- An ornamental screen over the sound hole of a lute, in plain sight at the tail.
- It drops into a ring with a bore of 47.5 mm and rests on a ledge whose own bore is 43 mm. The ledge lies 3.5 mm below the crown of the bowl.
- The bowl needs at least 300 mm² of open area through the screen to breathe.
- It carries no load beyond a careless finger.
- Room air, 40 to 60 % humidity.
- 300 a year, with no tooling made for it.

A fine pattern in small numbers suits laser cutting, which needs only a drawing. I cut it from 2 mm maple, whose close grain keeps thin webs whole.

The disc is 46.5 mm across. It has 0.5 mm of room all round in the ring and rests on the ledge by 1.75 mm.

The pattern is a wreath of six palmettes, each with two scrolls 1.8 mm wide and four drops. One palmette opens about 64 mm², so six give some 390 mm². The webs between cuts are at least 1 mm wide, and about 1.5 mm of wood remains outside the outermost drops. The points of the drops are rounded to 0.25 mm.

CAD program (CadQuery, mm):

```python
"""Rosette."""

import math

import cadquery as cq

ROSETTE_D = 46.5
ROSETTE_T = 2
PETALS, DROP_TIP_R, SCROLL_W = 6, 0.25, 1.8
DROPS = [(20, 2.4, -2.4, 0), (12, 1.6, 1.4, 0), (17.5, 2, -1.8, 30), (20.5, 1.6, 1.4, 30)]  # radius, width, tail, angle
SCROLL_AT, SCROLL_HEADING = (2.8, 19), -18
SCROLL = [(8, 9), (3.5, 95), (3, 55), (1.2, 90), (4, 12)]  # radius and angle of each arc


def drop(width, tail):
    """A drop whose point lies at tail along x."""
    x = width**2 / 4 / tail
    y = (width**2 / 4 - x**2) ** 0.5
    return (
        cq.Workplane("XY")
        .moveTo(x, -y)
        .lineTo(tail, 0)
        .lineTo(x, y)
        .threePointArc((-math.copysign(width / 2, tail), 0), (x, -y))
        .close()
        .extrude(ROSETTE_T)
        .edges(cq.selectors.NearestToPointSelector((tail, 0, ROSETTE_T / 2)))
        .fillet(DROP_TIP_R)
    )


def scrolls():
    """The two scrolls of a palmette that points along y."""
    (x, y), heading = SCROLL_AT, math.radians(SCROLL_HEADING)
    line = cq.Workplane("XY").moveTo(x, y)
    for radius, angle in SCROLL:
        cx, cy = x + radius * math.sin(heading), y - radius * math.cos(heading)
        middle, end = [
            (cx - radius * math.sin(heading - turn), cy + radius * math.cos(heading - turn))
            for turn in (math.radians(angle / 2), math.radians(angle))
        ]
        line = line.threePointArc(middle, end)
        (x, y), heading = end, heading - math.radians(angle)
    scroll = line.offset2D(SCROLL_W / 2).extrude(ROSETTE_T)
    return scroll.union(scroll.mirror("YZ"))


piercings = [(drop(width, tail), radius, angle) for radius, width, tail, angle in DROPS] + [(scrolls(), 0, 0)]
rosette = cq.Workplane("XY").circle(ROSETTE_D / 2).extrude(ROSETTE_T)
for piercing, radius, angle in piercings:
    for i in range(PETALS):
        rosette = rosette.cut(
            piercing.translate((radius, 0, 0)).rotate((0, 0, 0), (0, 0, 1), angle + i * 360 / PETALS)
        )

result = rosette
```
